- Outer skin of a medical cart's left side, wiped daily; flame rating V0. 200 a year.
- Datum: x forward from the cart's middle, y from its centre plane, z from the floor.
- Side face at y = 135. Top, rear and front panels end at y = 99.5, and the skin must meet their outline across a gap of 0.5 mm: (218, 211), (218, 917), (−200, 917), (−384, 851), (−356, 760), (−218, 760), (−218, 211) in x and z. Radii are 80 at the third and fifth corners, 8 at the fourth, 25 at the sixth; the second is square.
- The rear door wraps round the corner to x = −153.5, from z = 225.5 to 723.5, corners 6, with the same gap.
- Handle liner: 127 x 53 mm, corners 22.5, centred at (−241, 842), front end raised 24°. The frame takes the pushing force.
- Slot liner: 44.2 mm high at z = 858, corners 18.6, from x = 109.4 to the front.
- A 120 mm fan blows out at (59, 345), and a speaker sits at (59, 455).
- Four ABS pads, 20 x 20 mm, hold the skin: they are bonded to its inside at x = −109 and 139, z = 270 and 750, and screwed to the frame from the cart's open front and rear.

A skin 700 mm high with one open side, at 200 a year, suits vacuum forming over a single raised tool. The sheet is V0 ABS, 4 mm thick, which forming draws down to about 3.6 mm.

The shape is only 35 mm deep, from the side face to the edge at y = 100. Its walls lean 2° so that it leaves the tool. The long edges are rounded at 35 mm and the top edge at 8 mm, which also wipes clean easily. The 8 mm also runs round the top front corner, where the panels are square and so stand 3.3 mm proud of the skin. The skin can't be made square to match: over a raised tool its outside is never sharper than the sheet is thick, and even 3.6 mm would leave the panels 1.5 mm proud. So the designer of the front and top panels is asked to round their corner at 8 mm too, about (210, 909) in x and z, before the covers are made. That takes only 1 mm off the front edge of the top panel's 3 mm sheet. Until it is done, the skin misses their outline at this corner.

Everything else is cut afterwards on a router: the handle's window, the slot through the front corner and the door's notch. The two liner openings are 0.2 mm larger all round than the liners.

The vent is 21 columns by 30 rows of holes at 7.5 mm pitch, with six left out. They are 4.5 mm over most of the fan, which opens 28 % of the surface there, and shrink past the speaker to 2 mm at the top. There are no screw holes, so no screw shows.

CAD program (FreeCAD, mm):

```python
"""Left cover."""

import math
import FreeCAD as App
import Part
from FreeCAD import Vector

CAB_L, CAB_W, CAB_R, CAB_TOP, CAB_BOTTOM, CAB_EDGE, SKIN, COVER_DRAFT = 436, 270, 35, 917, 211, 8, 3.6, 2
BAND_Y = CAB_W / 2 - CAB_R
CONSOLE_X, CONSOLE_R, NOSE_TIP, CHIN, CHIN_R, THROAT_R = -200, 80, (-384, 851), (-356, 760), 80, 25
DOOR_X, DOOR_Z = -153, (225, 724)
HANDLE_X, HANDLE_Z, HANDLE_ANGLE, HANDLE_L, HANDLE_W, HANDLE_R = -241, 842, 24, 122, 48, 20
CORNER_X, CORNER_Z, CORNER_H, CORNER_R, CORNER_WALL = 111, 858, 41, 17, 1.6
LINER_WALL = 2.5
VENT_X, VENT_Z, VENT_PITCH, VENT_COLUMNS, VENT_BLIND = 59, 283, 7.5, 21, (5, 16)
VENT_BANDS = ((4.5, 13), (4, 3), (3.5, 3), (3, 3), (2.5, 4), (2, 4))  # hole size and rows, upward

YP = Vector(0, 1, 0)
DOOR_CORNER = 6


def side_outline(y, grow, bottom):
    """The cover's outline at y, grown by grow all round."""
    # corners in (x, z) with their radii, negative where the corner is hollow
    corners = [
        ((CAB_L / 2, bottom), 0),
        ((CAB_L / 2, CAB_TOP), 0),
        ((CONSOLE_X, CAB_TOP), CONSOLE_R),
        (NOSE_TIP, 0),
        (CHIN, CHIN_R),
        ((-CAB_L / 2, CHIN[1]), -THROAT_R),
        ((-CAB_L / 2, bottom), 0),
    ]
    points = [Vector(x, y, z) for (x, z), r in corners]
    bends = []
    for i, (_, r) in enumerate(corners):
        before = (points[i] - points[i - 1]).normalize()
        after = (points[(i + 1) % len(points)] - points[i]).normalize()
        out_before, out_after = YP.cross(before), YP.cross(after)
        both = out_before + out_after
        corner = points[i] + both * (grow / (1 + out_before.dot(out_after)))
        if r == 0:
            bends.append([corner])
            continue
        r += grow
        reach = abs(r) * math.tan(before.getAngle(after) / 2)
        first, last = corner - before * reach, corner + after * reach
        middle = first - out_before * r + both * (r / both.Length)
        bends.append([first, middle, last])

    edges = []
    for i, bend in enumerate(bends):
        if len(bend) == 3:
            edges.append(Part.Arc(*bend).toShape())
        edges.append(Part.LineSegment(bend[-1], bends[(i + 1) % len(bends)][0]).toShape())
    return Part.Wire(edges)


def side_skin(inset=0, bottom=CAB_BOTTOM - 20, past=10):
    """The skin's outside (or, with inset, its inside), running on past its rim and below its foot."""
    lean = math.tan(math.radians(COVER_DRAFT))
    start, end = BAND_Y - past, CAB_W / 2 - inset
    skin = Part.makeLoft([side_outline(y, (BAND_Y - y) * lean - inset, bottom) for y in (start, end)], True, True)

    rim = [e for e in skin.Edges if e.CenterOfMass.y > end - 0.01]
    skin = skin.makeFillet(CAB_R - inset, [e for e in rim if bottom + 10 < e.CenterOfMass.z < NOSE_TIP[1]])

    # the edges round the top and the console's slope, but not those between them
    upper = [f for f in skin.Faces if f.CenterOfMass.z > NOSE_TIP[1]]
    edges = [e for e in skin.Edges if e.CenterOfMass.y > start + 0.1 and sum(e.isSame(o) for f in upper for o in f.Edges) == 1]
    return skin.makeFillet(CAB_EDGE - inset, edges)


def vent_holes():
    """(x, z, diameter): the holes shrink upward; the corners and one pair half way up are left out."""
    sizes = [d for d, rows in VENT_BANDS for _ in range(rows)]
    edge = (VENT_COLUMNS - 1) // 2
    blind = [(edge, 0), VENT_BLIND, (edge, len(sizes) - 1)]
    return [(VENT_X + i * VENT_PITCH, VENT_Z + j * VENT_PITCH, d) for j, d in enumerate(sizes) for i in range(-edge, edge + 1) if (abs(i), j) not in blind]


def rounded_window(x, z, length, height, r):
    """A cutter along y with rounded corners, from its low corner (x, z)."""
    box = Part.makeBox(length, CAB_W, height, Vector(x, 0, z))
    return box.makeFillet(r, [e for e in box.Edges if e.BoundBox.YLength > 1])


def side_windows():
    """The handle's window, the corner's slot and the door's notch."""
    grow, corner = LINER_WALL + 0.2, CORNER_WALL + 0.2
    length, width = HANDLE_L + 2 * grow, HANDLE_W + 2 * grow
    handle = rounded_window(HANDLE_X - length / 2, HANDLE_Z - width / 2, length, width, HANDLE_R + grow)
    handle = handle.rotated(Vector(HANDLE_X, 0, HANDLE_Z), YP, -HANDLE_ANGLE)
    height = CORNER_H + 2 * corner
    slot = rounded_window(CORNER_X - corner, CORNER_Z - height / 2, 140, height, CORNER_R + corner)
    notch = rounded_window(DOOR_X - 85, DOOR_Z[0], 85, DOOR_Z[1] - DOOR_Z[0], DOOR_CORNER)
    return [handle, slot, notch]


def side_cover():
    outside, inside = side_skin(), side_skin(SKIN, CAB_BOTTOM - 30, 12)
    cover = outside.cut(inside)
    cover = cover.common(Part.makeBox(2 * CAB_L, CAB_W, CAB_TOP, Vector(-CAB_L, BAND_Y, CAB_BOTTOM)))
    for window in side_windows():
        cover = cover.cut(window)
    vents = [Part.makeCylinder(d / 2, 3 * SKIN, Vector(x, CAB_W / 2 - 2 * SKIN, z), YP) for x, z, d in vent_holes()]
    return cover.cut(vents)


result = side_cover()
Part.show(result)
```
